Inside a sealed camera tube, a crosswise wall carries the micro servo that tilts the camera. Datum: the tube's axis, x forward, z up. The tube's bore is nominally 95.2 mm but may be 1 mm smaller. The servo's output lies on the axis; its body, 12.2 mm wide and 22.8 mm high, is centred at z = −5.3, with M2 screws 27.8 mm apart above and below, and it can stall at 0.25 N m. Two M3 posts meet the wall at (12, ±34). A 2 mm board plate, from x = −10 to −8, ends in tabs 16 mm wide and 2.8 mm long at z = ±17, which fix it to the wall; its bent foot passes through from x = −10 to 6 and z = −44.5 to −29.5. Circuit boards and plugs fill everything aft of x = −13. It stays dry; two a year.

All the interfaces are holes and edges in one plane, so the wall is laser-cut from 3 mm acrylic sheet, and the plate's tabs end just inside its far face.

At 94 mm across it passes the smallest bore. The aft side is cut straight at x = −13, clear of boards and plugs. The lower aft corner is cut away up to x = 7 and z = −28.5, which gives the plate's foot 1 mm of play.

The servo's window is 12.7 × 23.3 mm. One narrow slot runs through it to both screw places, so the screws sit in its ends and the servo's lead finds a way past the body. At stall each screw takes only 0.25 / 0.0278 = 9 N.

The weak spot is the strip between the window and the lower tab's slot, about 1.5 mm wide. The glued tab backs it once assembled, but a bare disc has to be handled with care.

The model, in build123d:

```python
"""Servo disc, drawn flat: x points forward and y up in the tube; z runs along the tube's axis, from the face toward the camera at 0 to the far face at -3."""

from build123d import *

CLEAR = {2: 2.4, 2.5: 2.9, 3: 3.4, 4: 4.5}  # clearance holes, ISO 273
SLOT_PLAY = 0.2
POSTS = [(12, 34), (12, -34)]
FOOT_SCREW = (1, -37)  # M3, as the posts
CHASSIS_T, DISC_D, DISC_BACK = 3, 94, -13  # the disc passes the narrowest bore, and stops short of the boards and plugs
PLATE_X = -8
PLATE_T = 2
PLATE_TABS = (-17, 17)
PLATE_TAB_W = 16
FOOT_W = 15
FOOT_L = 14
FOOT_PLAY = 1
SERVO_CASE = (22.8, 12.2)
SERVO_AXIS = 6.1
SERVO_HOLE_PITCH = 27.8
SERVO_MIDDLE = SERVO_AXIS - SERVO_CASE[0] / 2


def chassis_disc():
    """Fits the tube's bore, is open aft for the leads, and takes the board plate's tabs."""
    with BuildSketch() as disc:
        Circle(DISC_D / 2)
        with Locations((DISC_BACK, 0)):
            Rectangle(DISC_D, DISC_D, align=(Align.MAX, Align.CENTER), mode=Mode.SUBTRACT)
        fillet(disc.vertices().group_by(Axis.X)[0], 2)
        with Locations(*[(PLATE_X - PLATE_T / 2, z) for z in PLATE_TABS]):
            Rectangle(PLATE_T + SLOT_PLAY, PLATE_TAB_W + SLOT_PLAY, mode=Mode.SUBTRACT)
    return disc.sketch


with BuildPart() as disc:
    with BuildSketch():
        add(chassis_disc())
        with Locations(*POSTS):
            Circle(CLEAR[3] / 2, mode=Mode.SUBTRACT)
        with Locations((PLATE_X + FOOT_L + FOOT_PLAY, FOOT_SCREW[1] + FOOT_W / 2 + FOOT_PLAY)):
            RectangleRounded(DISC_D, DISC_D, 2, align=(Align.MAX, Align.MAX), mode=Mode.SUBTRACT)  # the plate's foot passes here
        with Locations((0, SERVO_MIDDLE)):
            Rectangle(SERVO_CASE[1] + 0.5, SERVO_CASE[0] + 0.5, mode=Mode.SUBTRACT)  # micro servo window
            SlotCenterToCenter(SERVO_HOLE_PITCH, CLEAR[2], rotation=90, mode=Mode.SUBTRACT)  # its screws, and the way for its lead
    extrude(amount=-CHASSIS_T)

result = disc.part
```
